The plate at the top of a blimp's camera yoke joins the yoke to its pan spindle. Twelve a year.

Datum: the pan axis, with x across the yoke and y fore and aft. The spindle has a 12 mm shank that passes up through the plate, and a 36 mm flange that bears on its underside, with four 3.4 mm holes 14.5 mm from the axis, on x and y. The screws go in from below, and nothing should have to be held above.

Two upright frames, 3 mm thick, stand at y = ±28 to ±31, each with slots for 20 mm tabs at x = ±60. Two side plates, at x = ±100 to ±103, come up against the underside.

The camera and mount weigh 0.7 kg and may be jerked at three times that. A 30 N knock can also come fore and aft or across, 174 mm below the plate. Save weight where you can.

The knock governs: 30 N at 174 mm is 5.2 N m, which the flange passes into the plate and the plate into the two frames. Over their 56 mm spacing that is a couple of 93 N. At the flange's edge, 10 mm from a frame, it bends the 60 mm wide middle with 930 N mm, or about 10 MPa in 3 mm plywood.

A knock across is harder on the plate. The flange heels on one edge and pulls at the screw opposite, 32.5 mm away, with 161 N, half of it to each frame. There the plate lifts off the flange and is held by the screw alone, 28 mm from either frame, so 80 N bends it with 2250 N mm. Of the 30 mm of plate on that side the holes leave 19.8 mm, which makes about 76 MPa. Three-ply birch bears some 60 MPa along its face grain, but only about 10 across it. The two screws on y take some of the pull, but leave nothing in hand. So the plate as drawn is too weak for a knock across.

The four screw holes must be turned by 45° about the axis, and the spindle with them. Two screws then share the pull, 28.3 mm from the heeling edge and each 17.7 mm from a frame. Each takes 92 N, which bends the plate with 1640 N mm, or about 46 MPa in the 23.9 mm beside the shank's hole. With that change plywood is enough, but only with its face grain running from frame to frame, along y, and the sheet must be laid that way for cutting. It is laser-cut like the rest of the yoke.

The middle stays solid for 30 mm each side of the axis, apart from the spindle's holes. Beyond that two windows of 62 × 34 mm take out wood that does little, since the glued frames carry the load there. An 11 mm border remains on their other three sides.

The plate is 206 mm long, so its ends cover the side plates. Four tabs fill the frames' slots and end flush.

The shank's hole is 12.2 mm. The four screw holes are cut at 4.1 mm for threaded inserts pressed in from above, which do away with loose nuts.

The model, in build123d:

```python
"""Yoke top."""

from build123d import *

PLY = 3
PLAY = 0.2
INSERT_D = 4.2
INSERT_HOLE = INSERT_D - 0.1
WINDOW_R = 5
HEAVY = dict(bore=12, d=21, race=14.9, nose=14.4, hub=21, collar=25, screw=(9.2, 4, 4.5), way=9.1, length=54, flange=36, holes=((14.5, 0), (0, 14.5), (-14.5, 0), (0, -14.5)))  # sizes for the pan spindle; used here are bore, which is the shank's diameter, and holes, the places of its screws
YOKE_X = 100
YOKE_Y = 28
YOKE_TAB = 20
TOP_TABS_X = (-60, 60)
M3_CLEAR = 3.4


def windows(sizes):
    for x0, x1, y0, y1 in sizes:
        with Locations(((x0 + x1) / 2, (y0 + y1) / 2)):
            RectangleRounded(x1 - x0, y1 - y0, WINDOW_R, mode=Mode.SUBTRACT)


def holes(points, d=M3_CLEAR):
    with Locations(*points):
        Circle(d / 2, mode=Mode.SUBTRACT)


with BuildPart() as top:
    with BuildSketch():
        Rectangle(2 * (YOKE_X + PLY), 2 * YOKE_Y)
        with Locations(*((x, 0) for x in TOP_TABS_X)):
            Rectangle(YOKE_TAB, 2 * (YOKE_Y + PLY))
        windows([(-92, -30, -17, 17), (30, 92, -17, 17)])
        holes([(0, 0)], HEAVY["bore"] + PLAY)
        holes(HEAVY["holes"], INSERT_HOLE)
    extrude(amount=PLY)

result = top.part
```
